For one exercise, a steel bar that supports the forearm plugs into a socket on a wrist exerciser. Design the plug; 250 are needed a year.

Measured from the floor of the socket's 16 mm bore, the mouth is at 31.5 mm and the bar's near face must end up at 34. Below the floor a slot 23 x 10 mm goes down 23.5 mm. An M8 clamp screw enters from the side at 7 mm, along the slot's length. Clamped, its tip stands 6.5 mm from the axis; with nothing in the way it runs in to 3 mm. The bar is 4 mm thick with a 12.2 mm hole, and is joined for good.

The bar must not turn in the socket under 7.6 N m, and the screw must clamp only when the plug is fully home. Therapists fit it by hand many times a week and wipe it with disinfectant.

Friction under one clamp screw shouldn't have to resist 7.6 N m, so the shape does it. The lower 23 mm is milled to a tenon 9.9 mm across, which drops into the 10 mm slot. Its flats are about 12.5 mm wide, so the couple is some 0.9 kN, a mean pressure of about 6 MPa.

Above it, a 15.94 mm round fills the bore and rests on its floor. A narrow groove at the step clears the bore's corner, so the post seats squarely. It is stainless 304, turned, milled and ground, because a coating would wear off with daily fitting.

A clamp flat 6.5 mm from the axis would miss the need that the screw clamp only when the plug is fully home, even if it ran only from 3 to 15 mm above the floor. On a post that stands more than about 1 mm high, the 8 mm screw meets the round below such a flat, tightens there about 1.5 mm sooner, and holds the post by friction. A ring groove that shows at the mouth until the post is home would warn the therapist but not prevent it.

So the post has a hole instead, 6.6 mm wide, 10 mm deep and 7 mm above the floor, and the screw's thread can't catch until its tip is in there. For this the clamp screw's designer is asked for a plain nose, 6 mm across and 17 mm long, ahead of the M8 thread, and for a screw that can run in to 5 mm past the axis, so that it bottoms in the hole and not on the socket. Until that screw is fitted, the need is still missed: the present one, 8 mm across, can't enter the hole, and tightens against the post whether it is home or not. The socket's thread starts 21 mm from the axis. Short of home the nose stops on the round, 8 mm from the axis, and the screw's thread is still 4 mm outside. On a post drawn out so far that it can turn, the nose may meet a flat of the tenon, 5 mm from the axis, and the thread is still 1 mm outside. With the post home the nose reaches the hole's bottom, 2 mm past the axis, and clamps there on 6 mm of thread. The hole's play lets the post stand about 0.3 mm high at most. To free it, the therapist gives the knob five turns and pulls it out another 5 mm. The hole is harder to wipe than a flat, and needs a swab.
 At the top, a 12 x 3 mm spigot centres the bar for welding from its far side.

CAD program (CadQuery, mm):

```python
"""Rotation post. Carries the bar in the front socket; the clamp screw's nose finds its hole, and the thread catches, only when it is right home. Plug welded from the far side of the bar.

Origin on the axis, at the tenon's lower end, 23 mm below the floor of the socket's bore; z points out of the socket, and the clamp screw comes from -x.
DECK_Z, CLAMP_Z and BAR_FACE_Z are heights in the whole machine, where that floor is at 77."""

import cadquery as cq

CLAMP_Z = 84
POST_D = 15.94
NOSE_HOLE_D, NOSE_HOLE_DEPTH = 6.6, 10  # lets the clamp screw's 6 mm nose in so far that its thread catches
POST_TENON = 9.9
POST_TENON_L = 23
SPIGOT_D, SPIGOT_L = 12, 3  # locates a post for welding
SOCKET_FLOOR = 17
BAR_FACE_Z = 111
DECK_Z = 94

POST_END_Z = DECK_Z - SOCKET_FLOOR - POST_TENON_L
POST_RELIEF_D, POST_RELIEF = 15, (POST_TENON_L - 0.5, POST_TENON_L + 0.5)  # clears the corner of the socket's bore

ROTATION_POST_L, NOSE_HOLE_Z = BAR_FACE_Z - POST_END_Z, CLAMP_Z - POST_END_Z

post = (
    cq.Workplane("XY")
    .circle(POST_D / 2)
    .extrude(ROTATION_POST_L)
    .faces("<Z")
    .chamfer(1)
    .faces(">Z")
    .chamfer(0.3)
)
spigot = (
    cq.Workplane("XY", origin=(0, 0, ROTATION_POST_L))
    .circle(SPIGOT_D / 2)
    .extrude(SPIGOT_L)
    .faces(">Z")
    .chamfer(0.5)
)
relief = (
    cq.Workplane("XY", origin=(0, 0, POST_RELIEF[0]))
    .circle(POST_D)
    .circle(POST_RELIEF_D / 2)
    .extrude(POST_RELIEF[1] - POST_RELIEF[0])
)
tenon_sides = (
    cq.Workplane("XY")
    .pushPoints([(0, side * POST_TENON) for side in (-1, 1)])
    .rect(POST_D, POST_TENON)
    .extrude(POST_TENON_L)
)
nose_hole = (
    cq.Workplane("YZ", origin=(NOSE_HOLE_DEPTH - POST_D / 2, 0, NOSE_HOLE_Z))  # on the hole's flat bottom
    .circle(NOSE_HOLE_D / 2)
    .extrude(-POST_D)
)

result = post.union(spigot).cut(relief).cut(tenon_sides).cut(nose_hole)
```
